The nose of a patrol robot needs a black cover that carries its touch-sensitive strip and lets its sensors look out. Heights are above ground, the rest from the centreline and from the flat front face of the metal carrier behind.

- Fixing: two M5 nuts in the carrier, 189 mm to each side, 213 high.
- M6 button heads on the carrier: 80 to each side, 220 high.
- Ultrasonic sensors of 18 mm, pushed in from the front: 156 to each side, 213 high.
- Flat laser scanner, 31 mm deep, 258 high, needs a view 55 mm wide. Drop sensors look out 176 to each side, 249 high.
- Strip: 30 mm tall, 147 high, out to 218 each side; its lead passes through on the centreline, 156 high. Rubber buffers behind it stand 28 mm out, 90 to each side.
- The hood above begins at 277, on a 1,000 mm radius, 37 mm ahead of the carrier. Corner covers begin at 228 and end 80 high, as this cover should.
- A bump gives 250 N on the strip. Sun and rain. 120 a year, with little money for tools.

The cover is a shallow, curved skin with no ribs or bosses, so it is vacuum-formed over one cheap tool and then routed and drilled. ASA keeps its colour and toughness in the sun.

The face follows the hood's 1,000 mm radius. That leaves 1 to 2 mm to the buffers, so a bump soon passes to them and the 3.4 mm skin needn't carry all of it.

Three recesses reach back to the carrier. The outer two bring the M5 screws and the ultrasonic sensors down to a flat floor; the middle one does the same for the M6 heads, which sit in 12 mm holes. Their walls lean 15° so that the sheet comes off the tool, and the mouths are rounded by 4.4 mm.

The program draws 3.4 mm everywhere, but the sheet thins where it is drawn in. The middle recess has some 20,000 mm² of walls and floor behind a mouth of 8,600, which leaves 1.5 mm on average; the outer two come to about 1.8. Wooden plugs must press the hot sheet into all three, or the floors end thinner still.

The two M5 holes are 7.5 mm wide because of the sun. From 20 to 70 °C the ASA grows by 189 × 0.000095 × 50 = 0.9 mm at each screw; a 5.5 mm hole would leave only 0.25, and these leave 1.25. Washers of 15 mm lie under the heads, and also spread the load on the thinned floors. The cover is set with even gaps to the corners, and its screws are tightened only lightly, so that the skin can slide under the washers; thread locker in the nuts holds them.

The scanner looks through a slot of 56 × 11 mm, and the drop sensors through 14 mm holes. The trimmed outline is 453 × 195 mm, which leaves a 2 mm gap to the hood and 1.5 to the corners.

CAD program (CadQuery, mm):

```python
"""Bumper. The origin lies on the ground under the robot's middle, and the robot faces -y.
The carrier's front face, from which the brief measures, is at y = -438."""

import math
import cadquery as cq

BASE_END = 475  # from the robot's middle to the crest of the face
SKIN = 3.4
GAP = 2
BELT_Z = 277
CROWN_R = 1000
CREASE_X = 227
SONAR_D = 18
FASCIA_Z, FASCIA_X = 80, CREASE_X - 0.5
RECESS_DRAFT = 15
SLOT_Z, SLOT_W, SLOT_H = 258, 56, 11
STRIP_LEAD_Z = 156
SONAR_X, FASCIA_SCREW_X, RECESS_Z, NOSE_BOLT_X = 156, 189, 213, 80
FASCIA_HOLE = 7.5  # for M5 with 15 mm washers; lets the cover grow in the sun
CARRIER_T = 3
DROP_X = 176
DROP_Z = 252
DROP_WINDOW = 14
TUBE = 30
HALF = TUBE / 2
RAIL_Z = 220
END_Y = 420
CARRIER_Y = END_Y + HALF
RECESS_Y = CARRIER_Y + CARRIER_T + SKIN
SIDES = (1, -1)


def crown_y(x, inset=0):
    return CROWN_R - BASE_END - math.sqrt((CROWN_R - inset) ** 2 - x * x)


def recess_floors():
    """The corners (x, z) of the three recess floors, before rounding."""
    floors = [[(-112, 211), (112, 211), (98, 233), (-98, 233)]]
    for s in SIDES:
        floors.append([(s * x, z) for x, z in ((144, 197), (204, 197), (204, 229), (136, 229))][::s])
    return floors


def recess(corners, inset):
    """A recess that widens toward the front, from its floor with rounded corners."""
    lean = math.radians(RECESS_DRAFT)
    depth = 40
    radius = 7 + inset * (1 - math.sin(lean)) / math.cos(lean)
    core = cq.Wire.makePolygon([cq.Vector(x, inset - RECESS_Y, z) for x, z in corners], close=True).offset2D(-7)[0]
    floor = core.offset2D(radius)[0]
    mouth = core.offset2D(radius + depth * math.tan(lean))[0].translate(cq.Vector(0, -depth, 0))
    return cq.Workplane(obj=cq.Solid.makeLoft([floor, mouth], True))


def fascia_body(inset=0):
    """The bumper as one solid with its three recesses, or the plug that lies inset inside it."""
    wide = FASCIA_X + 15
    body = (
        cq.Workplane("XY", origin=(0, 0, FASCIA_Z - 15))
        .moveTo(-wide, crown_y(wide, inset))
        .threePointArc((0, crown_y(0, inset)), (wide, crown_y(wide, inset)))
        .lineTo(wide, 5 - CARRIER_Y)
        .lineTo(-wide, 5 - CARRIER_Y)
        .close()
        .extrude(BELT_Z - FASCIA_Z + 30)
    )
    for corners in recess_floors():
        body = body.cut(recess(corners, inset))
    front = max(body.faces("%CYLINDER").vals(), key=lambda f: f.Area())
    rims = [e for w in front.innerWires() for e in w.Edges()]
    body = body.newObject(rims).fillet(SKIN + 1 - inset)
    return body.faces("|Y").faces("<Y").edges().fillet(1 + inset)


FASCIA_HOLES = {
    SONAR_D: [(s * SONAR_X, RECESS_Z) for s in SIDES],
    FASCIA_HOLE: [(s * FASCIA_SCREW_X, RECESS_Z) for s in SIDES],
    12: [(s * NOSE_BOLT_X, RAIL_Z) for s in SIDES],
    6: [(0, STRIP_LEAD_Z)],
    DROP_WINDOW: [(s * DROP_X, DROP_Z - 3) for s in SIDES],
}

fascia = fascia_body().cut(fascia_body(SKIN))
fascia = fascia.intersect(
    cq.Workplane("XY", origin=(0, -500, FASCIA_Z)).box(
        2 * FASCIA_X, 500 + SKIN - RECESS_Y, BELT_Z - GAP - FASCIA_Z, centered=(True, False, False)
    )
)
fascia = fascia.cut(
    cq.Workplane("XZ", origin=(0, -RECESS_Y - 5, 0)).center(0, SLOT_Z).slot2D(SLOT_W, SLOT_H).extrude(40)
)
for d, places in FASCIA_HOLES.items():
    fascia = fascia.cut(cq.Workplane("XZ", origin=(0, -430, 0)).pushPoints(places).circle(d / 2).extrude(70))

result = fascia
```
